A spray head of about 0.25 kg hangs from each arm of a spraying drone on a tube 22 mm outside, and this fitting joins that tube to the arm. Measured from the arm's axis, z up, it bears on a flat pod floor at z = −40.5 mm and meets M4 threads at (20, 5) and (−20, −5); above lie a 14.5 mm hole in the floor and 14 mm holes through a clamp and the arm tube, whose inner wall is at z = −23. A 7 mm hose and a 3 mm cable pass through, and the fitting must also stop the clamp from turning on the arm. Chemicals drip on it, landings double the head's weight to 5 N, and 1,600 are made a year.

A hollow spigot does two jobs: it leads hose and cable into the arm, and it pins clamp and tube together. It is 13.8 mm at its root, tapers to 13.2 mm for the mould, and ends at z = −23, flush with the tube's inner wall, so it does not stand in the way of other cables. Its bore is at least 10.4 mm, against 7 + 3 = 10 mm for hose and cable.

Below, a socket takes the 22 mm tube 20 mm deep and gives 1,380 mm² of glue area, ample for 5 N. A 58 x 38 mm flange, 4 mm thick, spreads the two screws, and two ribs brace the socket.

PA6-GF30 is stiff enough for the spigot and takes the spray. Injection moulding forms everything in one shot, parted at the top of the flange.

The part in build123d (millimetres):

```python
"""Stalk foot. Its spigot passes through mount and tube, and keeps the mount from turning."""

import math
from build123d import *

mount_foot = -38
tub_screws = [(20, 5), (-20, -5), (-98, 5)]
wall = 2.5
pod_floor = mount_foot - wall
foot_t = 4
stalk_d = 22
stalk_top = -48


def sin(degrees):
    return math.sin(math.radians(degrees))


def tan(degrees):
    return math.tan(math.radians(degrees))


def outline(points, plane=Plane.XY):
    """A face through corners (x, y) or (x, y, radius)."""
    spots, ends, edges = [Vector(p[0], p[1]) for p in points], [], []
    for k, here in enumerate(spots):
        back, on = (spots[k - 1] - here).normalized(), (spots[(k + 1) % len(spots)] - here).normalized()
        r, half = points[k][2] if len(points[k]) > 2 else 0, back.get_angle(on) / 2
        ends.append((here + back * r / tan(half), here + (back + on).normalized() * (r / sin(half) - r), here + on * r / tan(half)) if r else (here, None, here))
    for k, (start, middle, end) in enumerate(ends):
        if middle:
            edges.append(Edge.make_three_point_arc(start, middle, end))
        if (ends[(k + 1) % len(ends)][0] - end).length > 1e-6:
            edges.append(Edge.make_line(end, ends[(k + 1) % len(ends)][0]))
    return plane * Face(Wire(edges))


def inset(points, by):
    """Corners that run anticlockwise, with every side moved inward."""
    spots, moved = [Vector(p[0], p[1]) for p in points], []
    for k, here in enumerate(spots):
        a, b = (here - spots[k - 1]).normalized(), (spots[(k + 1) % len(spots)] - here).normalized()
        shift = Vector(-a.Y - b.Y, a.X + b.X) * by / (1 + a.dot(b))
        r = points[k][2] if len(points[k]) > 2 else 0
        moved.append((here.X + shift.X, here.Y + shift.Y, r and max(r - math.copysign(1, a.cross(b).Z) * by, 0.5)))
    return moved


def oblong(half_x, half_y, r=0, x=0, y=0):
    return [(x + half_x, y - half_y, r), (x + half_x, y + half_y, r), (x - half_x, y + half_y, r), (x - half_x, y - half_y, r)]


def stacked(*levels, plane=Plane.XY):
    """A solid with straight flanks through outlines (height, corners)."""
    return Solid.make_loft([outline(points, plane.offset(z)).outer_wire() for z, points in levels], ruled=True)


def drafted(points, z0, z1, angle=1, plane=Plane.XY):
    """An outline at z0 that narrows toward z1."""
    return stacked((z0, points), (z1, inset(points, abs(z1 - z0) * tan(angle))), plane=plane)


def turned(points, axis=Axis.Z):
    """A solid of revolution through (radius, station)."""
    face = outline(points, Plane.XZ) if axis == Axis.Z else outline([(p[1], p[0], *p[2:]) for p in points])
    return Solid.revolve(face, 360, axis)


def rod(at, along, d, length, end_d=None):
    place = Plane(Vector(at), z_dir=Vector(along))
    return Solid.make_cone(d / 2, end_d / 2, length, place) if end_d else Solid.make_cylinder(d / 2, length, place)


def cut(*tools):
    add(list(tools), mode=Mode.SUBTRACT)


def drill(places, along, d, depth):
    cut(*[rod(at, along, d, depth) for at in places])


def level(points, z):
    return [(x, y, z) for x, y in points]


Z = Vector(0, 0, 1)
foot_under = pod_floor - foot_t

with BuildPart() as foot:
    add(drafted(oblong(29, 19, 9), pod_floor, foot_under))
    add(turned([(0, -23), (6.6, -23), (6.9, pod_floor), (14.5, pod_floor), (14.5, foot_under), (14, -68), (0, -68)]))
    for side in (1, -1):
        add(stacked((foot_under, oblong(1.3, 3.5, y=side * 15)), (-66, oblong(1, 3.2, y=side * 15))))
    cut(turned([(0, -23), (5.2, -23), (5.5, foot_under), (stalk_d / 2 - 2, foot_under), (stalk_d / 2 - 2, stalk_top), (stalk_d / 2 + 0.03, stalk_top), (stalk_d / 2 + 0.22, -68), (0, -68)]))
    drill(level(tub_screws[:2], foot_under), Z, 4.5, foot_t)

result = foot.part
```
